- Passes the side thrust of a rotating underwater brush from its chain sprocket to a plain bush.
- It sits loose on a 14 mm shaft, between the sprocket's outer face and the bush's flange, which are 6.35 mm apart.
- The flange is polymer, 22 mm across. The bush is only pressed in lightly, and the part must also keep it from walking out.
- The brush needs 0.5 mm of end float.
- The chain's side plates run as close as 14.3 mm to the shaft's axis.
- Thrust about 100 N at 120 r/min, in water with silt.
- 30 a year.

The part rubs on a polymer flange in water, so it should neither rust nor cut the flange. Acetal does neither and is easily turned from rod: bored, faced and parted off, with the length held within 0.1 mm. Sawn tube won't do, as 22 x 14.5 mm isn't a stock size, and a saw leaves a rough face and a length too inexact for a float of 0.5 mm.

The gap less the float gives the length: 6.35 − 0.5 = 5.85 mm. The outside diameter is 22 mm, the same as the flange, so the whole flange carries the thrust and the bush has no way out. That is 11 mm from the axis, 3.3 mm inside the chain's plates.

A wall of 3.75 mm leaves a 14.5 mm bore, loose on the shaft. The bearing face is 215 mm², so 100 N presses with under 0.5 MPa, and its rim slides at only 0.14 m/s.

The model, in build123d:

```python
"""Thrust spacer."""

from build123d import *

END_FLOAT = 0.5
HEAD_T = 430
CAP_REACH = 16
BRUSH_BUSH = (14, 16, 17, 22, 1)
CHAIN_T = 404
CHAIN_TOOTH_W = 5.3
BRUSH_SPACER_WALL, THRUST_T = 3.75, HEAD_T - CAP_REACH - BRUSH_BUSH[4] - END_FLOAT
THRUST_SPACER_L = THRUST_T - CHAIN_T - CHAIN_TOOTH_W / 2
length = THRUST_SPACER_L

with BuildPart() as spacer:
    with BuildSketch():
        Circle(BRUSH_BUSH[3] / 2)
        Circle(BRUSH_BUSH[3] / 2 - BRUSH_SPACER_WALL, mode=Mode.SUBTRACT)
    extrude(amount=length)

result = spacer.part
```
